When a delivery robot brakes, its nose dives. A preloaded spring over each front caster arm resists this, but must not press on the arm while the floor is level. The part wanted carries that spring and touches the arm.

Heights are from the arm's steel top at rest.

- Deck underside: 87 mm up.
- A shoulder bolt hangs from the deck: shoulder 10 mm across and 60 long, ending at 27 mm; below it a head 16 across and 7 high.
- Spring: bore 24, outside 29, free length 125, 2.4 N/mm. It pushes against the deck and must be held at 130 N or a little more.
- The arm rises up to 12 mm on the bolt's axis and tilts up to 11.5 degrees, rubbing as it does.
- No greasing in service, indoors at 5 to 40 °C.

Two per robot, 6,000 a year.

The bolt's head has to hold the preload until the arm lifts, so the part hangs on that head with its foot just at the arm's top.

I turn it from acetal, which slides dry on both the bolt and the arm. A foot 32 across and 18 high carries the spring. That leaves 87 - 18 = 69 mm for the coil, or 56 x 2.4 = 134 N. A 22 mm stem centres the spring with 1 mm to spare all round.

A 10.2 mm bore runs 40 mm along the shoulder, four diameters, which keeps the part from jamming when the tilted arm pushes at one side. Below it a 17 mm bore, 27 deep, takes the head. The stem's wall there is 2.5 mm and sees 134 N on 153 mm², under 1 MPa.

At 67 mm long it can rise 20; the tilted arm lifts its rim 12 + 14 x tan 11.5° = 15. The foot's rim has a 2 mm chamfer where the tilted arm rubs.

CAD program (FreeCAD, mm):

```python
"""Plunger. Slides on a shoulder bolt under the deck, whose head holds the nose spring's preload until the caster arm rises."""

import FreeCAD as App
import Part
from FreeCAD import Vector

PAN_T = 4
PAN_TOP = 100
DECK_Z = 193
ARM_T = 10
CASTER_H = PAN_TOP - PAN_T
PLUNGER_D = 22
PLUNGER_L = 67
PLUNGER_FOOT = (32, 18)
PLUNGER_EDGE = 2
PLUNGER_BORES = (10.2, 17)
PLUNGER_BOLT = (10, 60)
ARM_TOP = CASTER_H + ARM_T
PLUNGER_SEAT = DECK_Z - ARM_TOP - PLUNGER_BOLT[1]


def rod(d, z0, z1):
    """A round along z, d across."""
    return Part.makeCylinder(d / 2, z1 - z0, Vector(0, 0, z0))


plunger = rod(PLUNGER_FOOT[0], 0, PLUNGER_FOOT[1])
plunger = plunger.fuse(rod(PLUNGER_D, 0, PLUNGER_L)).removeSplitter()
ends = [
    e for e in plunger.Edges
    if abs(e.CenterOfMass.z) < 1e-4 or abs(e.CenterOfMass.z - PLUNGER_L) < 1e-4
]
plunger = plunger.makeChamfer(PLUNGER_EDGE, ends)
plunger = plunger.cut(rod(PLUNGER_BORES[0], 0, PLUNGER_L))
plunger = plunger.cut(rod(PLUNGER_BORES[1], 0, PLUNGER_SEAT))

result = plunger.removeSplitter()
Part.show(result)
```
